One end of a contactor's turning shaft and its block of auxiliary contacts share a bracket on the mounting bar.
- Datum: x inboard from the bearing bush's flange plane, y down from the bar's centreline, z forward from the bar's front face.
- Bar: 30 mm wide, M6 threads at x 14 and 29, y 0.
- Bush: barrel 12 mm s7, pressed in from outside; axis at y 20, z 53.5, parallel to the bar.
- Auxiliary block: its 40 x 30 mm pad stands on plane z 63.5. Two M4 screws at x 8.5 and 43.5, y -49.25, need 0.75 mm of adjustment each way.
- Rating plate: 36 x 23 mm, facing outward, centred at y -50, z 42; 3 mm rivets 29.5 mm apart.
- Load: the bearing is pulled forward with at most 0.53 x 57 N contact force + 0.79 x 18 N spring force = 44 N, up to 300 times an hour.
- Dry cabinet; 12,000 a year.

The bearing, the shelf for the auxiliary block and the foot on the bar can all come from one sheet. At 12,000 a year a progressive die pays, so the bracket is stamped from 3 mm DC01 and zinc-plated.

The wall stands across the bar, and the 44 N bearing load pulls in its plane, where sheet is stiffest. The foot and the shelf fold inboard on parallel bends of 2 mm inside radius. The foot reaches 37 mm and takes both M6 bolts. The shelf is 41 mm wide and reaches 50 mm, which holds the whole pad.

Two ribs, pressed 1.2 mm deep, stiffen the wall in front of the foot and end before the bend, so they do not disturb it.

The 12 mm bush seat is reamed after bending, because folding would shift an axis finished in the flat. The shelf holes are also drilled then, at 5.5 mm, which gives the M4 screws their 0.75 mm each way. The wall also has an 8 mm hole and a slanted slot.

The model, in OpenSCAD:

```openscad
// Right bracket.
// X is the brief's y. Y is the brief's z + 10, as it counts from the back of the bar.
// Z runs outboard from the wall's inner face, so the brief's x is 3 - Z.
// RIGHT_X, AUX_X and the first figure of each of RIGHT_BOLTS count along the bar from its middle.

$fn = 96;
eps = 0.01;

BAR_T = 10;
PIVOT_Y = 20;
PIVOT_Z = 63.5;
RIGHT_X = 156;
BRACKET_T = 3;
BRACKET_BEND = 2;
SHELF_Z = 73.5;
RIGHT_BOLTS = [[127, 0], [142, 0]];
PLATE_Y = -50;
PLATE_Z = 52;
PLATE_RIVETS = 29.5;
BUSH_D = 12;
AUX_X = 130;
AUX_SCREW_X = 17.5;
AUX_SCREW_Y = -49.25;
SIDES = [-1, 1];

K_FACTOR = 0.38;
ALLOWANCE = PI / 2 * (BRACKET_BEND + K_FACTOR * BRACKET_T);  // flat length of a square bend

// How far beyond a square outside corner the flat has its bend line, and a point at reach along the flange.
FLANGE_LINE = ALLOWANCE / 2 - BRACKET_BEND - BRACKET_T;
function flange(reach) = ALLOWANCE + reach - 2 * (BRACKET_BEND + BRACKET_T);

// Where a point at reach along a bearing bracket's foot lies in its flat.
function bracket_foot(reach) = BAR_T - flange(reach);

FOOT_LINE = BAR_T - FLANGE_LINE;
BOSS = [[PIVOT_Y + 16, PIVOT_Z + 6, 12], [PIVOT_Y - 4, PIVOT_Z + 16, 12]];
RIBS = [[-16.5, 26.5], [4.5, 26.5]];  // they end above the bend
RIB_L = 12;
RIB_W = 3;
RIB_H = 1.2;
RIB_R = 1.4;  // corner radius at the crest

shelf_line = SHELF_Z + FLANGE_LINE;
shelf_end = SHELF_Z + flange(50);
corners = [
    [-30, bracket_foot(37), 2], [20, bracket_foot(37), 2], [20, 28, 3],
    BOSS[0], BOSS[1], [0.5, 56.5, 3], [-30, 56.5, 3],
    [-30, shelf_end, 3], [-71, shelf_end, 3], [-71, 40.5, 4], [-30, 20.5, 2]
];
// Start and end of each bend line; the flange lies to the left of it.
bends = [
    [[20, FOOT_LINE], [-30, FOOT_LINE]],
    [[-71, shelf_line], [-30, shelf_line]]
];

SHELF_HOLES = [for (s = SIDES) AUX_X + s * AUX_SCREW_X - RIGHT_X + BRACKET_T];
SHELF_HOLE_D = 5.5;  // wide for M4, so that the auxiliary block can be set

function xy(p) = [p[0], p[1]];
function unit(v) = v / norm(v);

// Points of the arc that rounds corner p, between its neighbours a and b.
function rounded(a, p, b, r) =
    let (
        u = unit(a - p),
        v = unit(b - p),
        half = acos(u * v) / 2,
        centre = p + unit(u + v) * r / sin(half),
        first = p + u * r / tan(half) - centre,
        start = atan2(first[1], first[0]),
        turn = (180 - 2 * half) * (u[0] * v[1] - u[1] * v[0] < 0 ? 1 : -1),
        n = ceil($fn * abs(turn) / 360)
    )
    [for (k = [0:n]) centre + r * [cos(start + turn * k / n), sin(start + turn * k / n)]];

// A face through corners [x, y, r], rounded by r.
module outline(corners) {
    n = len(corners);
    polygon([
        for (i = [0:n - 1])
            each rounded(xy(corners[(i + n - 1) % n]), xy(corners[i]),
                         xy(corners[(i + 1) % n]), corners[i][2])
    ]);
}

module blank() {
    difference() {
        outline(corners);
        translate([PIVOT_Y, PIVOT_Z]) circle(d = BUSH_D);
        translate([8, 42.5]) circle(d = 8);
        for (s = SIDES)
            translate([PLATE_Y + s * PLATE_RIVETS / 2, PLATE_Z]) circle(d = 3.1);
        for (bolt = RIGHT_BOLTS)
            translate([bolt[1], bracket_foot(RIGHT_X - bolt[0])]) circle(d = 6.6);
        translate([-45, 38]) rotate(-27)
            offset(r = 2.9) offset(delta = -2.9) square([18, 6], center = true);
    }
}

function bend_length(bend) = norm(bend[1] - bend[0]);
function bend_angle(bend) = atan2(bend[1][1] - bend[0][1], bend[1][0] - bend[0][0]);

// Frame of a bend: x along its line, y towards the flange, origin where the bend begins.
module at_bend(bend) {
    translate(bend[0]) rotate(bend_angle(bend)) translate([0, -ALLOWANCE / 2]) children();
}

module from_bend(bend) {
    translate([0, ALLOWANCE / 2]) rotate(-bend_angle(bend)) translate(-bend[0]) children();
}

// All of the flat beyond the start of a bend, in the frame of the bend.
module beyond(bend) {
    translate([-0.1, 0]) square([bend_length(bend) + 0.2, 100]);
}

// Stiffening rib, its base at z = 0 and its crest below.
module rib() {
    hull()
        for (x = SIDES, y = SIDES)
            translate([x * (RIB_W / 2 - RIB_R), y * (RIB_L / 2 - RIB_R), 0]) {
                translate([0, 0, -RIB_H]) cylinder(h = RIB_H, r1 = RIB_R, r2 = RIB_R + RIB_H);
                cylinder(h = eps, r = RIB_R + RIB_H);
            }
}

module web() {
    difference() {
        union() {
            linear_extrude(BRACKET_T)
                difference() {
                    blank();
                    for (bend = bends) at_bend(bend) beyond(bend);
                }
            for (p = RIBS) translate(p) rib();
        }
        // stiffening ribs, pressed in from outside
        for (p = RIBS) translate([p[0], p[1], BRACKET_T]) rib();
    }
}

// Quarter ring of the bend, reaching into the sheet at both ends.
module bend_section() {
    inner = BRACKET_BEND;
    outer = BRACKET_BEND + BRACKET_T;
    step = 360 / $fn;
    polygon(concat(
        [[outer, -eps]],
        [for (a = [0:step:90]) outer * [cos(a), sin(a)]],
        [[-eps, outer], [-eps, inner]],
        [for (a = [0:step:90]) inner * [sin(a), cos(a)]],
        [[inner, -eps]]
    ));
}

module folded_flange(bend) {
    at_bend(bend) translate([0, 0, -BRACKET_BEND]) {
        rotate([90, 0, 90]) linear_extrude(bend_length(bend)) bend_section();
        rotate([-90, 0, 0]) translate([0, -ALLOWANCE, BRACKET_BEND])
            linear_extrude(BRACKET_T)
                intersection() {
                    from_bend(bend) blank();
                    translate([0, ALLOWANCE]) beyond(bend);
                }
    }
}

difference() {
    union() {
        web();
        for (bend = bends) folded_flange(bend);
    }
    for (z = SHELF_HOLES)
        translate([AUX_SCREW_Y, SHELF_Z + eps, z]) rotate([90, 0, 0])
            cylinder(h = BRACKET_T + 2 * eps, d = SHELF_HOLE_D);
}
```
